Under a picking robot's moving platform hangs a body that carries the turning tool spindle and feeds vacuum into it. That body is yours; we build 12 a year, and it should be light.

Heights count from the middle of the platform, which is 13 mm thick with a 42 mm bore and three M4 clearance holes on a 26 mm radius, at -90°, 30° and 150°. The spindle has a 6202 bearing (35 × 11) with its lower face at z = -9.1, and a 6802 (24 × 5) between -30.5 and -25.5. Between them is a 17 mm journal with an air hole at z = -17, sealed by two lip seals 17 × 23 × 3. The rotating tool holder starts at z = -31.

The upper bearing takes all thrust: up to 1.3 kN down and 1.75 kN up. The lower one may slide on the spindle. A hose fitting with M5 thread comes in at z = -17, at 90°. Vacuum is 0.6 bar below ambient, in dusty air.

The seats for bearings and seals are concentric, so it is turned and bored from both sides in 6061.

A 42 mm spigot fills the platform's bore up to its top face and centres the body. The flange below is 66 mm across, which leaves 5 mm of metal outside the three M4 threads.

Downward thrust goes into a shoulder that touches only the outer ring. Upward thrust goes into a circlip in a 37 mm groove: 1,750 N on π/4 × (37² - 35²) = 113 mm² is 15 MPa. The groove leaves 2.5 mm of wall in the spigot and 3 mm of land above it.

Between the seals is a chamber 21.2 mm across and 7 mm high. Its edges are the stops for both seals, one pressed in from each end, and the journal's air hole always faces it. The port is drilled into it from a small milled seat midway between two screws. The body ends 0.5 mm above the tool holder.

The model, in OpenSCAD:

```openscad
// Spindle housing.

$fn = 192;
eps = 0.01;

AZIMUTHS = [-90, 30, 150];  // of the three M4 screws
PLATFORM_T = 13;
BODY_D = 66;
BODY_H = 24;
BODY_SPIGOT = 42;
BODY_SCREW_R = 26;
BODY_TOP = PLATFORM_T / 2;
BODY_BOTTOM = -PLATFORM_T / 2 - BODY_H;

// 6202: it bears 1.9 kN of thrust, more than the 1.75 kN that can come
LOCATING_D = 35;
LOCATING_W = 11;

// 6802, free to slide on the spindle
FLOATING_D = 24;
FLOATING_W = 5;

// DIN 472, 35 x 1.5
BORE_CLIP_ROOT = 37;
BORE_CLIP_SLOT = 1.6;
BORE_CLIP_EDGE = 3;

PORT_Z = -17;
PORT_FLAT = 32;
FEED_D = 21.2;
FEED_L = 7;
SEAL_D = 23;
PITCH_M4 = 0.7;
PITCH_M5 = 0.8;

BODY_THREAD_L = 9;
CLIP_Z = BODY_TOP - BORE_CLIP_EDGE - BORE_CLIP_SLOT;

// the shoulders that the bearings lie on
UPPER_SEAT = CLIP_Z - LOCATING_W;
LOWER_SEAT = BODY_BOTTOM + FLOATING_W;

SEAL_SEATS = [PORT_Z + FEED_L / 2, PORT_Z - FEED_L / 2];
PORT_THREAD_L = 6;
PORT_FLAT_D = 14;

BODY_OUTSIDE = [
    [BODY_D / 2 - 0.5, BODY_BOTTOM],
    [BODY_D / 2, BODY_BOTTOM + 0.5],
    [BODY_D / 2, -PLATFORM_T / 2],
    [BODY_SPIGOT / 2 - 0.015, -PLATFORM_T / 2],
    [BODY_SPIGOT / 2 - 0.015, BODY_TOP - 0.5],
    [BODY_SPIGOT / 2 - 0.515, BODY_TOP]
];

// M7; each shoulder touches the outer ring only
UPPER_R = LOCATING_D / 2 - 0.005;
LOWER_R = FLOATING_D / 2 - 0.005;
UPPER_SHOULDER_R = 15;

// from each end inward: the bearing's seat, then the seal's
UPPER_BORE = [
    [UPPER_R + 0.5, BODY_TOP],
    [UPPER_R, BODY_TOP - 0.5],
    [UPPER_R, UPPER_SEAT],
    [UPPER_SHOULDER_R, UPPER_SEAT],
    [UPPER_SHOULDER_R, UPPER_SEAT - 0.6],
    [SEAL_D / 2 + 0.3, UPPER_SEAT - 0.6],
    [SEAL_D / 2, UPPER_SEAT - 1.3],
    [SEAL_D / 2, SEAL_SEATS[0]],
    [FEED_D / 2, SEAL_SEATS[0]]
];
LOWER_BORE = [
    [LOWER_R + 0.3, BODY_BOTTOM],
    [LOWER_R, BODY_BOTTOM + 0.3],
    [LOWER_R, LOWER_SEAT],
    [SEAL_D / 2 + 0.1, LOWER_SEAT],
    [SEAL_D / 2, LOWER_SEAT + 0.4],
    [SEAL_D / 2, SEAL_SEATS[1]],
    [FEED_D / 2, SEAL_SEATS[1]]
];

function reversed(points) = [for (i = [len(points) - 1 : -1 : 0]) points[i]];

function drill_point(d) = d / 2 / tan(59);

// The room that a twist drill leaves, down from z = 0.
module drilled(d, depth) {
    rotate_extrude()
        polygon([[0, eps], [0, -depth - drill_point(d)], [d / 2, -depth], [d / 2, eps]]);
}

// The room of a blind tapped hole, drilled three pitches deeper than its thread.
module tapped(size, pitch, depth) {
    drilled(size - pitch, depth + 3 * pitch);
    translate([0, 0, -depth])
        cylinder(d = size, h = depth + eps);
}

// The vacuum port, with its z outward from the flat.
module port() {
    cylinder(d = PORT_FLAT_D, h = 2);
    translate([0, 0, -PORT_THREAD_L])
        cylinder(d = 5, h = PORT_THREAD_L + eps);
    translate([0, 0, -PORT_FLAT])
        cylinder(d = 5 - PITCH_M5, h = PORT_FLAT + eps);
}

difference() {
    rotate_extrude()
        polygon(concat(BODY_OUTSIDE, UPPER_BORE, reversed(LOWER_BORE)));

    translate([0, 0, CLIP_Z])
        cylinder(d = BORE_CLIP_ROOT, h = BORE_CLIP_SLOT);

    for (a = AZIMUTHS)
        rotate([0, 0, a])
            translate([BODY_SCREW_R, 0, -PLATFORM_T / 2])
                tapped(4, PITCH_M4, BODY_THREAD_L);

    translate([0, PORT_FLAT, PORT_Z])
        rotate([-90, 0, 0])
            port();
}
```
